A toy bird's head, made in left and right halves, needs a red upper beak that stays fixed while the lower one opens beneath it. Datum: the head's flat front, on its middle plane at the gape, x forward, z up, mm.
- The front wall is 1 thick. Its window is 3.1 wide and runs from the gape to z 1.35, half of it in each side of the head. Behind the wall there's 2 of free depth.
- The lower beak is 4.8 wide at the front and ends at x 5. Its top lies on a plane that rises 5 degrees forward from the gape.
- The beak is laid in one half before the other closes, with a drop of glue.
- It sits well behind cage bars, so it only takes the lower beak's taps.
- Two per toy, 400,000 a year.

The head closes round this beak, so its shape can do the holding. A neck of 3.0 x 1.3 mm passes through the window, and a head 3.7 mm wide sits behind the wall. It stands 0.3 mm past the window on each side, which is enough for a part nobody can pull. Bevels of 0.3 mm on both help it drop into the half shell.

Outside, the beak is a half cone of 5 mm width that runs 5.5 mm forward to a blunt tip, so it just covers the lower beak. Its underside is flat and rises at the same 5 degrees, and the two close without a step.

I mould it in red ABS, which saves painting and takes the same glue as an ABS head. Round the beak the parting line follows the edge of the flat underside, so no seam crosses the visible top. At the neck and head it steps up 0.3 mm, to the top of their lower bevels, which would otherwise lock in the upper mould half. The gate sits on this hidden root.

CAD program (FreeCAD, mm):

```python
"""Upper beak, drawn in its place on the bird: the head's flat front is at x 17.3 and the gape at z 31."""

import math
import FreeCAD as App
import Part
from FreeCAD import Vector

DRAFT = 1
SKIN = 1
FACE_X = 17.3
GAPE_Z = 31
GAPE_RISE = 5
UPPER_BEAK = [(0, 2.5, 2.3), (1.8, 2.2, 2.1), (3.6, 1.5, 1.6), (4.9, 0.8, 1.1), (5.5, 0.3, 0.6)]  # ahead of the face, half width, depth
BEAK_NECK, BEAK_NECK_H = 3, 1.3


def lean(length, angle=DRAFT):
    return length * math.tan(math.radians(angle))


def beak_form(rows, side):
    """Half ellipses above (side 1) or below (-1) the gape, which rises toward the tip."""
    wires = []
    for x, half, depth in rows:
        z = GAPE_Z + lean(x, GAPE_RISE)
        points = [Vector(FACE_X + x, half * math.cos(a), z + side * depth * math.sin(a)) for a in (math.pi * i / 8 for i in range(9))]
        arc = Part.BSplineCurve()
        arc.interpolate(Points=points, Parameters=[float(i) for i in range(9)])
        wires.append(Part.Wire([arc.toShape(), Part.LineSegment(points[-1], points[0]).toShape()]))
    return Part.makeLoft(wires, True, False, False, 8)


def bevelled_bar(start, length, width, height, bevel):
    """Bar that stands on the gape and runs back from start, with bevelled corners."""
    y, low, high = width / 2, GAPE_Z, GAPE_Z + height
    corners = [
        (-y + bevel, low), (y - bevel, low), (y, low + bevel), (y, high - bevel),
        (y - bevel, high), (-y + bevel, high), (-y, high - bevel), (-y, low + bevel),
    ]
    points = [Vector(start, cy, cz) for cy, cz in corners]
    return Part.Face(Part.makePolygon(points + points[:1])).extrude(Vector(-length, 0, 0))


beak = beak_form(UPPER_BEAK, 1)
# A neck and a head behind the face, both with bevelled corners
for start, length, width in ((FACE_X, SKIN + 0.1, BEAK_NECK), (FACE_X - SKIN - 0.1, 1, BEAK_NECK + 0.7)):
    beak = beak.fuse(bevelled_bar(start, length, width, BEAK_NECK_H, 0.3)).removeSplitter()

result = beak
Part.show(result)
```
